Eight fan jets rinse a cassette of spinning wafers. This part feeds them from one tube and is blown empty before drying. Positions run from the middle of its seat.

- Seat: a flat steel pad, 40 × 230 mm, with M4 threads 14.5 mm to each side, at 33 and 99 mm either way.
- Nozzles: eight, on the centre line, 22 mm apart, with M8 threads 8 mm long that point into the seat.
- Water: 6.8 l/min at 2 bar (2.1 bar at most), through a G3/8 fitting in the rear end, 14 mm above the seat. All jets should get the same pressure.
- Purge: nitrogen at up to 2.4 bar, through a check valve on the outer face, with an M10 × 1 thread 8 mm long. It must clear the water from all eight nozzles.
- Purity: deionized water must pick up neither metal nor particles.
- Quantity: 120 a year, with no money for a mould.

One inlet has to feed eight equal jets with very pure water. PVDF gives off no metal and machines well, so the part is milled from solid, without a mould.

A single straight gallery, 12 mm in diameter, is gun-drilled from the rear end. At 6.8 l/min the water moves at 113,000 / 113 = 1.0 m/s. Its dynamic pressure is then about 0.005 bar, too little beside 2 bar to favour any jet. The gallery stops 5 mm past the centre of the last nozzle, so it needs no plug and has only a short dead end.

The height is 8 mm of nozzle thread, 12 mm of gallery and 8 mm of check-valve thread: 28 mm. This also puts the inlet 14 mm above the seat.

The purge port lies 88 mm behind the middle, between the inlet and the first nozzle at 77 mm. Nitrogen therefore sweeps past all eight. The screws pass right through, beside the gallery, with 6 mm of wall between.

The model, in build123d:

```python
"""Rinse manifold."""

from build123d import *

PAD_W = 40
PAD_CORNER = 5
MANIFOLD_LENGTH = 230
MANIFOLD_H = 28
NOZZLES = [(0, 22 * (i - 3.5)) for i in range(8)]
MANIFOLD_SCREWS = [(x, y) for x in (-14.5, 14.5) for y in (-99, -33, 33, 99)]
CHECK_VALVE_AT = 88
G38 = (16.66, 1.337)
M10_FINE = (10, 1)
PORT_DEPTH = 14
GALLERY_D = 12
CLEAR = {3: 3.4, 4: 4.5, 5: 5.5, 6: 6.6, 8: 9}


def face_at(origin, normal, x_dir=None):
    """A plane that looks along normal. Its x runs along X, or along Y on faces that look along X."""
    return Plane(origin, x_dir or ((0, 1, 0) if normal[0] else (1, 0, 0)), normal)


def outline(points, radius=0, plane=Plane.XY):
    with BuildSketch(plane) as sketch:
        area = sum(a[0] * b[1] - b[0] * a[1] for a, b in zip(points, points[1:] + points[:1]))
        Polygon(*(points if area > 0 else points[::-1]), align=None)
        if radius:
            fillet(sketch.vertices(), radius)
    return sketch.sketch


def corners(x0, x1, y0, y1):
    return [(x0, y0), (x1, y0), (x1, y1), (x0, y1)]


def centred(width, height, x=0, y=0):
    return corners(x - width / 2, x + width / 2, y - height / 2, y + height / 2)


def discs(spots, diameter, plane=Plane.XY):
    with BuildSketch(plane) as sketch:
        with Locations(*spots):
            Circle(diameter / 2)
    return sketch.sketch


def drill(spots, diameter, depth, plane=Plane.XY):
    extrude(discs(spots, diameter, plane), -depth, mode=Mode.SUBTRACT)


def bore(diameter, depth, plane=Plane.XY):
    drill([(0, 0)], diameter, depth, plane)


def pad_outline(length, plane=Plane.XY):
    return outline(centred(PAD_W, length), PAD_CORNER, plane)


MANIFOLD_INLET, MANIFOLD_GALLERY = face_at((0, MANIFOLD_LENGTH / 2, MANIFOLD_H / 2), (0, 1, 0)), MANIFOLD_LENGTH / 2 - NOZZLES[0][1] + 5
purged = True

top = Plane.XY.offset(MANIFOLD_H)
with BuildPart() as manifold:
    extrude(pad_outline(MANIFOLD_LENGTH), MANIFOLD_H)
    bore(GALLERY_D, MANIFOLD_GALLERY, MANIFOLD_INLET)
    bore(G38[0], PORT_DEPTH, MANIFOLD_INLET)
    drill(NOZZLES, 8, -MANIFOLD_H / 2)
    drill(MANIFOLD_SCREWS, CLEAR[4], MANIFOLD_H, top)
    if purged:
        drill([(0, CHECK_VALVE_AT)], M10_FINE[0], MANIFOLD_H / 2, top)

result = manifold.part
```
